Six posts hang a drone's battery tray under its body and keep the two apart.

- Distance between the faces of body plate and tray: 59 mm. Each is 2 mm thick with a 3.4 mm hole on the post's axis. At four posts a 4 mm bracket lies under the tray as well.
- Battery and payload, 2.76 kg together, hang on the tray. A 4.5 g landing pulls the six posts with 122 N in all.
- Sideways there is little room at the middle pair: a strap round the battery lies 5.3 mm from the post's axis, and the bay's wall 4.0 mm on the other side.
- Tray and plate must come off separately for repair.
- Outdoors, wet grass.
- 1,200 a year.

With 4.0 mm from the axis to the wall, a round post of 6 mm clears the wall by 1 mm and the strap by 2.3 mm. It is turned from 6061 bar and anodised.

Both ends are tapped M3, so either plate comes off by its own screws. The thread leaves a 1.5 mm wall. One post carries about 20 N in the landing, which over 21 mm² is 1 MPa. The diameter therefore follows from the thread and the room, not from the load.

The threads are 8.5 mm deep. An M3 × 8 screw through a 2 mm plate enters 6 mm, and so does an M3 × 12 through plate and bracket, so neither bottoms before it clamps. The holes are blind, and the middle of the post stays solid.

Length is 59 mm between square faces, which set the height of the bay. The edges have 0.3 mm chamfers.

CAD program (FreeCAD, mm):

```python
"""Bay post."""

import FreeCAD as App
import Part
from FreeCAD import Vector

BAY_H = 59
PITCH = {2.5: 0.45, 3: 0.5}
SPACER_D = 6


def blind_thread(d, deep):
    """A tapped blind hole from z = 0 down, with its tap drill's run-out and point."""
    core, end = d - PITCH[d], deep + 3 * PITCH[d]
    tip = 0.3 * core
    thread = Part.makeCylinder(d / 2, deep, Vector(0, 0, -deep))
    run_out = Part.makeCylinder(core / 2, end - deep, Vector(0, 0, -end))
    point = Part.makeCone(0, core / 2, tip, Vector(0, 0, -end - tip))
    return thread.multiFuse([run_out, point]).removeSplitter()


length = BAY_H

post = Part.makeCylinder(SPACER_D / 2, length)
post = post.makeChamfer(0.3, [e for e in post.Edges if isinstance(e.Curve, Part.Circle)])

hole = blind_thread(3, 8.5)
top = hole.translated(Vector(0, 0, length))
bottom = hole.rotated(Vector(0, 0, 0), Vector(1, 0, 0), 180)

result = post.cut(top).cut(bottom)
Part.show(result)
```
